Plug-in contacts hang below the back of a 25 kg electrical box. One side of them needs a guard that also steers the box onto its busway.

- Datum: the busway's centreline, the outside of the box's back, and the middle contact.
- The busway's rail has its outer edge 100 mm from the centreline. The guard passes outside it and must find it before any contact engages.
- The longest contact reaches 51 mm below the back.
- The back has two 5.1 mm holes for 4.8 mm blind rivets, 115 from the centreline and 40 either side of the middle contact.
- When the box is offered up crooked, its whole weight, 250 N, can push sideways on the guard's tip.
- Indoor air; 1,000 a year.

An angle folded from 2 mm DC01 is enough, laser-cut and zinc plated. The leg's inner face stands 101 mm from the centreline, so it passes the rail with 1 mm to spare. It reaches 54 mm below the back, 3 beyond the longest contact, and so meets the rail first.

The leg is 180 mm long. With 250 N at the tip, 53 mm from the flange, the bend sees 13 N m; on a 180 x 2 section that is about 110 MPa. Two 30 mm tabs, one at each rivet, would see about 330 MPa.

The flange turns outward, away from the contacts, and puts the rivets 12 mm from the leg's outer face, where the tool reaches them. The two lower corners are rounded to 15 mm, so they slide over the rail's edge instead of catching on it.

CAD program (CadQuery, mm):

```python
"""Short shield. x counts outward from the middle of the leg's thickness, 102 mm from the busway's centreline."""

import cadquery as cq

BACK = 54
WALL = 2
RIVET_HOLE = 5.1
SHIELD_L = (220, 180)
SHIELD_FIX = [(13, -40), (13, 40)]

length = SHIELD_L[1]

result = (
    cq.Workplane("XZ")
    .polyline([
        (24, 0),
        (-WALL / 2, 0),
        (-WALL / 2, -BACK),
        (WALL / 2, -BACK),
        (WALL / 2, -WALL),
        (24, -WALL),
    ])
    .close()
    .extrude(length / 2, both=True)
    # bend at an inside radius of WALL
    .edges(cq.selectors.NearestToPointSelector((WALL / 2, 0, -WALL)))
    .fillet(WALL)
    .edges("|Y and <X and >Z")
    .fillet(2 * WALL)
    # lower corners
    .edges("|X and <Z")
    .fillet(15)
    # rivet holes
    .faces(">Z")
    .workplane(origin=(0, 0, 0))
    .pushPoints(SHIELD_FIX)
    .hole(RIVET_HOLE)
)
```
